Please close the back of a robot's cabinet. Heights are from the floor, widths from the centreline. Two posts with slots for M4 nuts stand at ±222, from 396 to 1,096. The side covers are ±250 wide and start at 388; towards the roof, at 1,162, they curve inward.

It carries two 50 mm fans at ±110 and 1,130, with screws on 40 mm pitch; two 66 mm loudspeakers at ±90 and 560, on 53 mm pitch; and M16 fittings: two switches at ±30 and 1,130, two ultrasonic sensors at ±180 and 430, and a charge socket at 0 and 500. The fans need a way for air at the other end of the cabinet.

The public can reach it, so fingers must stay off the fans. Technicians take it off for service. We make 50 a year.

Everything here is a hole in a flat sheet, so one laser-cut panel of 2 mm 5052, powder-coated, does it without a bend. The posts give it support along both sides.

It is 498 mm wide, 1 mm inside the side covers at each edge, and runs from 388 to 1,164 mm. The top corners are cut off at a slant to follow the side covers as they curve in.

Six M4 screws go into the posts, at 430, 750 and 1,060 mm. Each fan blows through five slots of 32 x 4 mm; 4 mm is too narrow for a finger. Twelve slots of 60 x 4 mm around 460 mm height let air through low down, about 28 cm² in all. Each loudspeaker has six slots of 42 x 3 mm.

The M16 fittings sit in 16.2 mm holes. Fans and loudspeakers hang on two screws each, set diagonally.

The model, in CadQuery:

```python
"""Rear cover, lying flat: x runs across from the centreline, y is the height above the floor, and z runs from the outer face into the cabinet."""

import math

import cadquery as cq

WIDTH = 500
SIDES = (1, -1)
CLEAR = {2.5: 2.9, 3: 3.4, 4: 4.5, 5: 5.5, 6: 6.6, 8: 9}  # ISO 273 medium
FLOOR_Z = 391
FLOOR_T = 5
FRAME_H = 700
TOP_T = 4
FLOOR_TOP = FLOOR_Z + FLOOR_T
TOP_Z = FLOOR_TOP + FRAME_H
HEAD_Z = TOP_Z + TOP_T
FRAME_X = 222
SIDE_X = WIDTH / 2
RIM_X = 200
SIDE_Z, SEAM_KNEE_Z, SEAM_R, SEAM_ANGLE, SEAM_CORNER_R = 388, 860, 650, 20, 80
ROOF_Z = HEAD_Z + 60
ROOF_T = 2
REAR_T, REAR_SCREW_ZS = 2, (430, 750, 1060)
FAN_X = 110
FAN_Z = 1130
FAN_PITCH = 40
BUTTON_X = 30
SPEAKER_X = 90
SPEAKER_Z = 560
SPEAKER_PITCH = 53
SONAR_X = 180
SONAR_Z = 430
SOCKET_AT = (0, 500)


def shifted(points, *origins):
    return [(ox + x, oy + y) for ox, oy in origins for x, y in points]


def grid(dx, dy, nx, ny):
    return [((i - (nx - 1) / 2) * dx, (j - (ny - 1) / 2) * dy) for i in range(nx) for j in range(ny)]


FANS, SPEAKERS = [(s * FAN_X, FAN_Z) for s in SIDES], [(s * SPEAKER_X, SPEAKER_Z) for s in SIDES]
FAN_SCREWS = shifted([(s * FAN_PITCH / 2, s * FAN_PITCH / 2) for s in SIDES], *FANS)
SPEAKER_SCREWS = shifted([(s * SPEAKER_PITCH / 2, s * SPEAKER_PITCH / 2) for s in SIDES], *SPEAKERS)
BUTTONS, SONARS = [(s * BUTTON_X, FAN_Z) for s in SIDES], [(s * SONAR_X, SONAR_Z) for s in SIDES]


def on_posts(zs):
    return [(s * FRAME_X, z) for s in SIDES for z in zs]


SEAM_TOP = SEAM_KNEE_Z + (SEAM_R - SEAM_CORNER_R) * math.sin(math.radians(SEAM_ANGLE)) + SEAM_CORNER_R

top = ROOF_Z + ROOF_T + 2
right = [(SIDE_X - 1, SIDE_Z), (SIDE_X - 1, SEAM_TOP + 10), (RIM_X + 18, top)]
cover = (
    cq.Workplane("XY")
    .polyline([*right, *[(-x, z) for x, z in right[::-1]]])
    .close()
    .extrude(REAR_T)
    .edges("|Z")
    .fillet(10)
)

for length, width, points in (
    (32, 4, shifted(grid(0, 7, 1, 5), *FANS)),
    (42, 3, shifted(grid(0, 7, 1, 6), *SPEAKERS)),
    (60, 4, shifted(grid(70, 10, 3, 4), (0, 460))),
):
    cover = cover.cut(cq.Workplane("XY").pushPoints(points).slot2D(length, width).extrude(REAR_T))

for d, points in (
    (CLEAR[4], on_posts(REAR_SCREW_ZS)),
    (3.2, [*FAN_SCREWS, *SPEAKER_SCREWS]),
    (16.2, [*BUTTONS, *SONARS, SOCKET_AT]),
):
    cover = cover.cut(cq.Workplane("XY").pushPoints(points).circle(d / 2).extrude(REAR_T))

result = cover
```
